- Bottom of a mixer tap's ceramic valve: leads hot and cold up to a fixed disc, and mixed water down and out sideways.
- Datum: seat on the tap's floor z = 0, valve axis; mm.
- Tap: bore Ø35.1. Pockets Ø13.5 at (4.5, ±7.5), with Ø6 supplies, and Ø6 at (−12.5, 0); the floor round them is at z = 2.
- Disc: Ø28.5 × 4, flat at x = −12.5, underside z = 12.4. Inlets above the supplies; outlet Ø7 at (−3, 0).
- Disc seal: one rubber piece 3 thick, loops 1.5 wide, bores 7, 7 and 9.2.
- O-rings: 7 × 1.5 at each supply; 32 × 1.5 against the bore.
- Housing: tube Ø34.9/Ø31.55 standing at z = 12. Windows 6.5 × 2.1 at ±y, centred at z = 14.8; slits 3 wide at x = ±6.5.
- Loads: 1.5 kN clamp, 9 N·m twist.
- Water to 65 °C, 0.6 MPa; 50,000 a year.

Constant hot water and close seats point to glass-filled PPS, injection-moulded, with slides for the O-ring groove and the snap barbs.

Two hollow feet and a leg, 7.5 mm long, lift the plate and leave 5.5 mm above the floor for the mixed water. The feet are Ø13.2 in Ø13.5 pockets. They carry the twist as a couple 15 mm apart: 9,000 / 15 = 600 N each.

Each foot's O-ring sits in an end groove 1.2 mm deep, stretched over the inner wall so that it can't drop out. The disc seal lies in a recess 2 mm deep. With the disc 0.4 mm above the plate, the seal is squeezed from 3 to 2.4 mm and acts as the valve's spring.

The housing's whole wall stands on the flange, about 150 mm² after the slits, so the clamp gives 10 MPa. Four 2.7 mm keys in the slits take the twist, and two barbs snap into the windows. Small crush ribs centre the disc without play.

The model, in FreeCAD:

```python
"""Cartridge base."""

import FreeCAD as App
import Part
from FreeCAD import Vector
from math import cos, radians, sin, tan

DRAFT = 0.6
LEAN = tan(radians(DRAFT))
BORE_D = 35.1
PORTS = [(4.5, -7.5), (4.5, 7.5)]
PLAY = 0.25
SNUG = 0.1
CRUSH = 0.03
CRUSH_R = 1
CRUSH_PITCH = 7
FIXED_RIBS = (-108, -36, 36, 108)
CARTRIDGE_D = 34.9
CARTRIDGE_BORE = 31.55
FOOT_D, FOOT_H, FOOT_PORT_D, FOOT_SPIGOT_D, PLATE_T, PLATE_LIP, RIM_D, RIM_H = 13.2, 7.5, 5.5, 7.3, 4.5, 1.2, CARTRIDGE_BORE - SNUG, 4  # base
LEG_X, LEG_D = -12.5, 5  # the base's third support
GLAND_H = 1.2
GLAND_W = 2
BARB_W, BARB_OUT, BARB_Z, BARB_H = 6, 0.5, 2, 1.6  # snap between base and housing
SLIT_X = 6.5
KEY_W = 2.7
MIX_D, MIX_X, MIX_LIP_D = 7, -3, 8.8  # outlet port, and the lip that backs the seal round it
LOOP_SINK = 2
LOOPS = [*((port, 7, 10.3) for port in PORTS), ((MIX_X, 0), 9.2, 13.3)]  # centre, bore and recess of each of its loops
FIXED_D = 28.5
FIXED_FLAT = -12.5
GLAND_D = BORE_D - 2 * GLAND_H


def profile(points, y=0):
    """A face through (x, z) points, square to Y."""
    corners = [Vector(x, y, z) for x, z in points]
    return Part.Face(Part.makePolygon(corners + corners[:1]))


def turned(*points):
    """A half section through (radius, height) points, revolved about Z."""
    return profile(points).revolve(Vector(0, 0, 0), Vector(0, 0, 1), 360)


def cones(d, height, points, z=0):
    """Drafted pegs that widen upwards from diameter d, one at each point."""
    return [Part.makeCone(d / 2, d / 2 + LEAN * height, height, Vector(x, y, z)) for x, y in points]


def crush_ribs(d, angles, flat):
    """The centres of the ribs round a disc: at angles on its rim, and a pair on its flat."""
    out = CRUSH_R - CRUSH
    reach = d / 2 + out
    return [(reach * cos(radians(angle)), reach * sin(radians(angle))) for angle in angles] + [(flat - out, y) for y in (-CRUSH_PITCH / 2, CRUSH_PITCH / 2)]


seat, gland, r, rim = FOOT_H + PLATE_T, FOOT_H + PLATE_LIP, CARTRIDGE_D / 2, RIM_D / 2
lean = LEAN * RIM_H

base = turned((0, FOOT_H), (r, FOOT_H), (r, gland), (GLAND_D / 2, gland), (GLAND_D / 2, gland + GLAND_W), (r, gland + GLAND_W),
              (r, seat), (rim, seat), (rim - lean, seat + RIM_H), (0, seat + RIM_H))  # the housing's whole wall stands on the flange over the O-ring
base = base.rotated(Vector(0, 0, 0), Vector(0, 0, 1), 65)  # hides the rim's seam in a key

barb = turned((rim - 0.5, seat + BARB_Z), (rim + BARB_OUT, seat + BARB_Z), (rim + BARB_OUT, seat + BARB_Z + 0.3), (rim - 0.1, seat + BARB_Z + BARB_H), (rim - 0.5, seat + BARB_Z + BARB_H))
base = base.fuse(barb.common(Part.makeBox(BARB_W, 2 * r, 4 * seat, Vector(-BARB_W / 2, -r, -2 * seat))))

# keys that take the housing's torque
key_ends = Part.makeCone(r - 0.1, r - 0.1 - lean, RIM_H, Vector(0, 0, seat))
for x in (-SLIT_X, SLIT_X):
    key = profile([(x - KEY_W / 2, seat), (x + KEY_W / 2, seat),
                   (x + KEY_W / 2 - lean, seat + RIM_H), (x - KEY_W / 2 + lean, seat + RIM_H)], -r)
    base = base.fuse(key.extrude(Vector(0, CARTRIDGE_D, 0)).common(key_ends))

# the fixed disc's pocket, with the flat that keys it
disc_r, flat = (FIXED_D + PLAY) / 2, FIXED_FLAT - PLAY / 2
pocket = Part.makeCone(disc_r, disc_r + lean, RIM_H, Vector(0, 0, seat))
pocket = pocket.rotated(Vector(0, 0, 0), Vector(0, 0, 1), 180)  # its seam falls beyond the flat
keyed = profile([(flat, seat), (r, seat), (r, seat + RIM_H), (flat - lean, seat + RIM_H)], -r)
base = base.cut(pocket.common(keyed.extrude(Vector(0, 2 * r, 0))))

rib_limit = Part.makeCylinder(rim - 0.5, RIM_H - 1, Vector(0, 0, seat))
ribs = [
    Part.makeCylinder(CRUSH_R, RIM_H - 1, Vector(x, y, seat)).common(rib_limit)
    for x, y in crush_ribs(FIXED_D, FIXED_RIBS, FIXED_FLAT)
]
base = base.fuse(ribs)

sunk = seat - LOOP_SINK
loops = [Part.makeCylinder(recess / 2, LOOP_SINK, Vector(x, y, sunk)) for (x, y), _, recess in LOOPS]
loops = loops[0].multiFuse(loops[1:])
base = base.cut(loops.cut(Part.makeCylinder(MIX_LIP_D / 2, LOOP_SINK, Vector(MIX_X, 0, sunk))))

for foot in cones(FOOT_D, FOOT_H, PORTS):
    tip = [edge for edge in foot.Edges if edge.BoundBox.ZMax < 0.1]
    base = base.fuse(foot.makeChamfer(0.3, tip))  # finds the pocket

# each foot's O-ring is stretched over the inner wall of its groove, and stays there
for x, y in PORTS:
    groove = Part.makeCylinder(FOOT_SPIGOT_D / 2 + GLAND_W, GLAND_H, Vector(x, y, 0))
    base = base.cut(groove.cut(Part.makeCylinder(FOOT_SPIGOT_D / 2, GLAND_H, Vector(x, y, 0))))
base = base.cut(cones(FOOT_PORT_D, seat, PORTS))
base = base.cut(cones(MIX_D, PLATE_T, [(MIX_X, 0)], FOOT_H))
base = base.fuse(cones(LEG_D, FOOT_H, [(LEG_X, 0)]))

result = base.removeSplitter()
Part.show(result)
```
